Upright steel tubes guide a stack of empty pallets as a truck lowers it. Their tops are open, and this part closes them.

- Tube: 140 × 80 mm outside, 2 mm wall, 4 mm outside corner radius, cut square.
- It must keep dust and washing water out for good, so it is never removed.
- Nothing may stand out past the tube's sides, where pallets slide down.
- Pallets and gloves touch the top, so no raw edges.
- No load beyond an occasional knock.
- Painted together with the tube.
- 180 a year.

A permanent seal on a painted steel tube means a welded lid, of the same S235. I make it 2 mm thick, like the tube's wall, so that both edges melt evenly.

The outline is 138 × 78 mm, 1 mm inside the tube all round. The lid therefore rests on half the wall's thickness and can't fall in. The other half is a ledge for the weld bead, which runs all round. A MIG bead on 2 mm steel is wider than this 1 mm ledge, so it bulges past the tube's sides, and it may leave the top of the lid's 2 mm cut edge bare. Before painting, the bead must therefore be ground flush with the tube's sides, and the lid's top edge brushed until it is no longer sharp. The corner radius is 3 mm, so the ledge keeps its 1 mm round the corners too.

Laser cutting gives the outline directly, with no holes and no folds. A plastic plug would be quicker to fit, but a sliding pallet can knock it out.

CAD program (build123d, mm):

```python
"""Guide cap."""

import functools
from build123d import *

YELLOW = "#eeb000 paint"
PIECES = {}


def listed(title, **entry):
    def enter(make):
        make = functools.cache(make)
        make.title = title or make.__name__[5:].replace("_", " ").capitalize()
        PIECES[make.title] = entry if "bought" in entry else {"folder": make.__name__[5:], **entry}
        return make
    return enter


def made(finish, material="mild steel S235"):
    return listed(None, material=material, finish=finish)


def disc(d, z0, z1, points=((0, 0),), plane=Plane.XY, mode=Mode.ADD):
    with Locations(*[plane.location * Pos(x, y, (z0 + z1) / 2) for x, y in points]):
        Cylinder(d / 2, abs(z1 - z0), mode=mode)


def hole(d, z0, z1, points=((0, 0),), plane=Plane.XY):
    disc(d, z0, z1, points, plane, Mode.SUBTRACT)


def slab(w, h, z0, z1, points=((0, 0),), r=0, plane=Plane.XY, mode=Mode.ADD):
    with BuildSketch(plane.offset(z0)) as outline:
        with Locations(*points):
            RectangleRounded(w, h, r) if r else Rectangle(w, h)
    extrude(outline.sketch, z1 - z0, dir=plane.z_dir, mode=mode)


def flat(w, h, t, d=0, points=(), r=4):
    """A rectangular plate with one size of hole."""
    with BuildPart() as p:
        slab(w, h, 0, t, r=r)
        if d:
            hole(d, 0, t, points)
    return p.part


@made(YELLOW)
def make_guide_cap():
    return flat(138, 78, 2, r=3)


result = make_guide_cap()
```
